- Carries an electrode and dosing tips over open sample vessels and swings from vessel to vessel.
- Datum: swing axis; top face z = 0, 1 mm under the gearbox; x toward the tools.
- Swing shaft: flange 40 mm across, 7 mm thick, its top at z = 0. Three M4 threads on radius 14 at 60, 180 and 300°; a 4 mm dowel at (14, 0), reaching 6 mm below the flange. Screws come from below.
- Tool disc: centred at x = 127, with a plug 47.7 mm across and 14 mm deep, a 70 mm rim on top, and three M3 screws on radius 29.5 at 10, 130 and 250°.
- A small stand is held by an M4 screw from below at x = 55.5.
- Load: 1.5 kg at the tools; 1.4 N m of swing torque.
- A guard runs at radius 169 mm.
- Drips and vapour of acids and alkalis.
- 500 a year.

Acid drips rule out bare metal here, and the loads are small, so I mill the arm from 16 mm PVC plate. No coating can chip.

The plan is a hub of 37 mm radius and a ring of 34 mm radius, joined by a bar 30 mm wide. The ring leaves 10 mm round its 48 mm bore, enough for the disc's M3 threads, and ends 8 mm short of the guard. As a solid bar from the flange's edge, the arm sags 14.7 × 107³ / (3 × 3000 × 10 240) = 0.2 mm under 1.5 kg.

The shaft's flange sits in a recess 7 mm deep, flush with the top, so the arm clears the gearbox. Screw heads and washers are sunk 4.8 mm from below, which leaves 4.2 mm of PVC under the clamp. The dowel sets the angle: at 14 mm radius, 1.4 N m puts 100 N on it.

The model, in CadQuery:

```python
"""Arm. Here z = 0 is its underside; the brief's datum, the top face, lies at z = 16."""

import math
import cadquery as cq

CLEAR = {3: 3.4, 4: 4.5, 5: 5.5, 6: 6.6}  # ISO 273 medium
WASHER = {3: (3.2, 7, 0.5), 4: (4.3, 9, 0.8), 5: (5.3, 10, 1)}  # ISO 7089: bore, outside, thickness
LEAD_IN = 0.4


def polar(radius, angle, centre=(0, 0)):
    return (centre[0] + radius * math.cos(math.radians(angle)), centre[1] + radius * math.sin(math.radians(angle)))


def ring_of(radius, count, first=0, centre=(0, 0)):
    return [polar(radius, first + 360 * i / count, centre) for i in range(count)]


ARM_RADIUS = 127
SWING_FLANGE = (40, 7)
ARM_T = 16
ARM_HUB_R = 37
ARM_W = 30
TOOL_RING_R = 34
TOOL_BORE = 48
TOOL = (ARM_RADIUS, 0)
ARM_SCREWS, ARM_SUNK, ARM_DOWEL_AT, ARM_DOWEL = ring_of(14, 3, 60), 4.8, (14, 0), (4, 12)
DISC_SCREWS = ring_of(29.5, 3, 10, TOOL)
STAND_AT = (55.5, 0)


def rod(d, height, points):
    return cq.Workplane("XY").pushPoints(points).circle(d / 2).extrude(height)


def seat(body, at, z, d, depth):
    """A reamed or bored seat with its lead-in."""
    mouth = (at[0], at[1], z)
    bore = cq.Workplane("XY", origin=mouth).circle(d / 2).extrude(-depth)
    return body.cut(bore).edges(cq.selectors.NearestToPointSelector(mouth)).chamfer(LEAD_IN)


# A hub and the tool ring, joined by a bar.
arm = (
    cq.Workplane("XY")
    .circle(ARM_HUB_R)
    .extrude(ARM_T)
    .union(cq.Workplane("XY").center(*TOOL).circle(TOOL_RING_R).extrude(ARM_T))
    .union(cq.Workplane("XY").center(ARM_RADIUS / 2, 0).rect(ARM_RADIUS, ARM_W).extrude(ARM_T))
    .edges("|Z")
    .filter(lambda e: abs(abs(e.Center().y) - ARM_W / 2) < 0.01)
    .fillet(10)
)

arm = seat(arm, (0, 0), ARM_T, SWING_FLANGE[0] + 0.05, SWING_FLANGE[1])
arm = seat(arm, ARM_DOWEL_AT, ARM_T - SWING_FLANGE[1], ARM_DOWEL[0] + 0.03, ARM_T)
arm = seat(arm, TOOL, ARM_T, TOOL_BORE, ARM_T)

result = (
    arm.cut(rod(CLEAR[4], ARM_T, ARM_SCREWS + [STAND_AT]))
    .cut(rod(WASHER[4][1] + 1, ARM_SUNK, ARM_SCREWS + [STAND_AT]))
    .cut(rod(3, ARM_T, DISC_SCREWS))
)
```
